An optical sensor must look into a heated bath through the tank's wall. Design the fitting that holds it; the datum is the wall's wet face.

- The wall is 1.5 mm stainless sheet with an 18.3 mm hole. The fitting enters from the wet side and is welded there.
- The sensor screws in from the dry side. From its shoulder it has M10 × 1 thread as far as 11.5 mm, then a 6 mm pin as far as 19.5 mm, then a 2.7 mm glass prism. The whole prism must stand in the liquid.
- A bonded seal, 16 mm outside, 10.7 mm inside and 1.5 mm thick, goes under the shoulder.
- A similar fitting sits 50 mm away on centres.
- The liquid is deionised water or mild alkaline cleaner at up to 80 °C. Wet surfaces should rinse clean.
- One per bath, 300 baths a year.

The sensor sets the length. Its pin ends 19.5 mm from the shoulder and the seal takes 1.5 mm, so the fitting is 18 mm long and the prism starts at its wet tip. I put 4 mm in the bath and 14 mm behind the wet face.

It is turned from 316L bar, since every feature is round. An 18 mm shank centres it in the wall's hole and leaves a flat end wide enough for the 16 mm seal. The 28 mm head covers the hole by almost 5 mm all round. Its edge is 1.5 mm thick for the weld, and a dome rises 2.5 mm above that, so liquid runs off.

A 6.2 mm hole goes right through and gives the pin 0.1 mm of clearance a side. The M10 thread is 13 mm deep. The sensor uses 10 mm of it, which leaves 3 mm for the tap's lead and lets the shoulder reach the seal first.

The bonded seal sits at the dry end. With that seal alone, liquid would creep past the pin and over 0.1 ml would stand in the 3 mm of unused thread, where it can't be rinsed out. So the bore has a groove 7.6 mm across and 1.4 mm wide, starting 1 mm from the wet tip, for a 6 × 1 mm EPDM O-ring around the pin. The groove squeezes the ring by 0.2 mm, and less than 0.01 ml can stand in front of it. Behind the groove, 2.6 mm of metal is left before the thread. The ring is pressed in from the wet side after the fitting is welded, since the heat would spoil it.

The model, in CadQuery:

```python
"""Level port. A well that is drilled through and tapped, so that the level sensor's prism stands in the water."""

import cadquery as cq
import math

WELL_D = 28
WELL_EDGE = 1.5
WELL_DOME = 2.5
WELL_SHANK = 18
WELL_L = 14
WELL_BORE = 6.2
WELL_DEEP = 16.5
PORT_M = 10
PORT_DEEP = 13
RING_D = 7.6  # groove for a 6 x 1 O-ring around the sensor's pin
RING_W = 1.4
RING_LAND = 1  # from the wet tip to the groove
WELL_CROWN = (WELL_D**2 / 4 + WELL_DOME**2) / (2 * WELL_DOME)


def make_sensor_well():
    """A domed head, wet on +z, with a blind bore for a sensor."""
    r, top = WELL_SHANK / 2, WELL_EDGE + WELL_DOME
    mid = (WELL_D / 4, top - WELL_CROWN + math.sqrt(WELL_CROWN**2 - (WELL_D / 4) ** 2))
    well = (
        cq.Workplane("XZ")
        .moveTo(0, top)
        .lineTo(0, -WELL_L)
        .lineTo(r, -WELL_L)
        .lineTo(r, 0)
        .lineTo(WELL_D / 2, 0)
        .lineTo(WELL_D / 2, WELL_EDGE)
        .threePointArc(mid, (0, top))
        .close()
        .revolve(360, (0, 0), (0, 1))
    )
    bore = cq.Workplane("XY", origin=(0, 0, -WELL_L)).circle(WELL_BORE / 2).extrude(WELL_DEEP)
    return well.cut(bore)


through = cq.Workplane("XY").circle(WELL_BORE / 2).extrude(2 * WELL_L, both=True)
tapping = cq.Workplane("XY", origin=(0, 0, -WELL_L)).circle(PORT_M / 2).extrude(PORT_DEEP)
groove = cq.Workplane("XY", origin=(0, 0, WELL_EDGE + WELL_DOME - RING_LAND - RING_W)).circle(RING_D / 2).extrude(RING_W)
port = make_sensor_well().cut(through).cut(tapping).cut(groove)

result = port
```
